Three Hall sensors must be held beside a motor's rotor, behind its wound core. Design the piece that holds them. Datums: the motor's axis, the core's epoxy-coated rear face and the middle of one slot.

- Sensor bodies are 1.5 mm thick, 4 mm wide and 3.15 mm high, with bevelled front edges. Faces look inward at radius 15; bodies start 3.3 mm behind the core. They sit 17.14° apart, the middle one 4.29° anticlockwise of the slot's middle, seen from the motor's front.
- Nothing may enter radius 14.7, where the rotor passes.
- Tooth shoes lie 15° either side of the slot: 5.3 mm wide with parallel flanks, from radius 14.8 to 15.7.
- Coils start at radius 15.7 and stand 2.0 mm behind the core. Outside radius 20.2, their lacing and wire links stand up to 5 mm behind it.
- A circuit board lies 7 mm behind the core, with 1.1 mm holes at radius 19, 24° either side of the middle sensor. Soldered lead ends protrude beneath it at radius 19.6.
- Surroundings reach 150 °C; adhesive is allowed.
- Fitters measure nothing.
- 5,000 a year.

Since nobody measures, the core itself must set angle, radius and height. A foot stands on the two shoes. A tongue 3 mm long enters the slot opening between them with 0.03 mm of play per side. It widens from 2.4 mm at the bore to 2.9 mm, so it cannot slip toward the rotor.

PPS-GF40 stays stiff at 150 °C and moulds accurately. The tool parts at the floor's front face, with the pockets on one side and the foot and tongue on the other.

The 0.8 mm floor starts 2.5 mm behind the core, leaving 0.5 mm over the coils for an adhesive bed. Each pocket has 0.07 mm of play per side below its lead-in, narrowing with 0.5° of draft to about 0.04 mm at the floor. Its mouth is 3.3 mm wide, narrower than the 4 mm body, so the lips keep the sensor off the rotor. Beyond radius 17.5 a well clears the lead ends. Two 1 mm studs locate the board.

The part in CadQuery (millimetres):

```python
"""Hall carrier. About the motor's axis, the middle sensor on x and the slot's middle at -4.29 degrees.

z points to the motor's front; the foot stands on z = 0, the core's coated rear face, so depths behind the core are negative.
"""

import math

import cadquery as cq

CORE_D = 54  # the core's outside; here it only carries the sketches past the part's edge
BORE_D = 29.6
TEETH = 12
TOOTH_PITCH = 360 / TEETH
SHOE_W = 5.3
SHOE_BACK = 15.5  # from the axis
SLOT_COAT = 0.2
POLES = 14
LEAD_IN = 0.3
HALL_R = 15  # to the face
HALL_BODY, HALL_BEVEL = (1.5, 4, 3.15), 0.75  # thickness, width, height
HALL_PITCH = 120 / (POLES / 2)  # 120 electrical degrees
HALL_SHIFT = 30 / (POLES / 2)  # off the slot's middle, so that the sensors switch where the drive must change phases
HALL_ANGLES = {"HV": -HALL_PITCH, "HU": 0, "HW": HALL_PITCH}
BOARD_SPAN = 56
CARRIER_INNER_R, CARRIER_OUTER_R = BORE_D / 2 + 0.1, 20.2
CARRIER_DEPTH, FLOOR_T, BOARD_DEPTH = 2.5, 0.8, 7  # the floor lies between the end turns and the sensors
WELL_R, WELL_SPAN = 17.5, 42  # room for the ends of the leads under the board
POCKET_PLAY, POCKET_MOUTH = 0.07, 3.3  # the play is a side's, at the rim; the lips of the mouth hold a sensor off the rotor
POCKET_LEAD_IN = 0.2
FOOT_SPAN, FOOT_BACK = 40, SHOE_BACK + SLOT_COAT - 0.05
TONGUE_L, TONGUE_PLAY = 3, 0.03  # a dovetail between the shoes' flanks
STUD_R = 19
STUD_ANGLE = 24
STUD_D = 1
STUD_L = 1.2
DRAFT = 0.5
BOARD_CORNER_R = 0.8


def polar(radius, angle):
    return radius * math.cos(math.radians(angle)), radius * math.sin(math.radians(angle))


def hall_sector(inner, outer, span):
    """A sector of a ring with rounded corners."""
    outline = (
        cq.Workplane("XY")
        .moveTo(*polar(inner, -span / 2))
        .lineTo(*polar(outer, -span / 2))
        .threePointArc((outer, 0), polar(outer, span / 2))
        .lineTo(*polar(inner, span / 2))
        .threePointArc((inner, 0), polar(inner, -span / 2))
        .close()
    )
    return cq.Sketch().face(outline.val()).vertices().fillet(BOARD_CORNER_R)


def hall_section(play=0.0):
    """Corners of a sensor's body seen from its top, the face on x = 0."""
    front, back = -play, HALL_BODY[0] + play
    side = HALL_BODY[1] / 2 + play
    bevel = HALL_BEVEL + play / 2
    return [
        (front, bevel - side),
        (front + bevel, -side),
        (back, -side),
        (back, side),
        (front + bevel, side),
        (front, side - bevel),
    ]


def foot_section(plane, inner_angle, outer_r, outer_angle):
    """The foot's outline between the bore and the backs of two shoes, the slot's middle on x."""
    return (
        plane.moveTo(*polar(CARRIER_INNER_R, -inner_angle))
        .lineTo(*polar(outer_r, -outer_angle))
        .lineTo(FOOT_BACK / math.cos(math.radians(TOOTH_PITCH / 2)), 0)
        .lineTo(*polar(outer_r, outer_angle))
        .lineTo(*polar(CARRIER_INNER_R, inner_angle))
        .threePointArc((CARRIER_INNER_R, 0), polar(CARRIER_INNER_R, -inner_angle))
        .close()
    )


floor = cq.Workplane("XY", origin=(0, 0, -CARRIER_DEPTH))
seat = cq.Workplane("XY", origin=(0, 0, -BOARD_DEPTH))
hollow = BOARD_DEPTH - CARRIER_DEPTH - FLOOR_T

carrier = floor.placeSketch(hall_sector(CARRIER_INNER_R, CARRIER_OUTER_R, BOARD_SPAN)).extrude(
    CARRIER_DEPTH - BOARD_DEPTH, taper=DRAFT
)
carrier = carrier.cut(seat.placeSketch(hall_sector(WELL_R, CORE_D, WELL_SPAN)).extrude(hollow, taper=DRAFT))

sensor = seat.center(HALL_R, 0)
pocket = sensor.polyline(hall_section(POCKET_PLAY)).close().extrude(hollow, taper=DRAFT)
lead_in = sensor.polyline(hall_section(POCKET_PLAY + POCKET_LEAD_IN)).close().extrude(2 * POCKET_LEAD_IN, taper=30)
mouth = sensor.rect(HALL_BODY[0], POCKET_MOUTH).extrude(hollow, taper=DRAFT)
for tool in (pocket, lead_in, mouth):
    for angle in HALL_ANGLES.values():
        carrier = carrier.cut(tool.rotate((0, 0, 0), (0, 0, 1), angle))

studs = seat.pushPoints([polar(STUD_R, side * STUD_ANGLE) for side in (-1, 1)]).circle(STUD_D / 2).extrude(-STUD_L)
carrier = carrier.union(studs).faces("<Z").edges().chamfer(LEAD_IN)

foot = foot_section(
    floor,
    FOOT_SPAN / 2,
    FOOT_BACK / math.cos(math.radians(FOOT_SPAN / 2 - TOOTH_PITCH / 2)),
    FOOT_SPAN / 2,
).extrude(CARRIER_DEPTH)
flank = SHOE_W / 2 + TONGUE_PLAY  # from the middle of a tooth
tongue = foot_section(
    cq.Workplane("XY"),
    TOOTH_PITCH / 2 - math.degrees(math.asin(flank / CARRIER_INNER_R)),
    math.hypot(FOOT_BACK, flank),
    TOOTH_PITCH / 2 - math.degrees(math.atan(flank / FOOT_BACK)),
).extrude(TONGUE_L, taper=DRAFT)
for part in (foot, tongue):
    carrier = carrier.union(part.rotate((0, 0, 0), (0, 0, 1), -HALL_SHIFT))
carrier = carrier.faces(">Z").edges().chamfer(LEAD_IN)

result = carrier
```
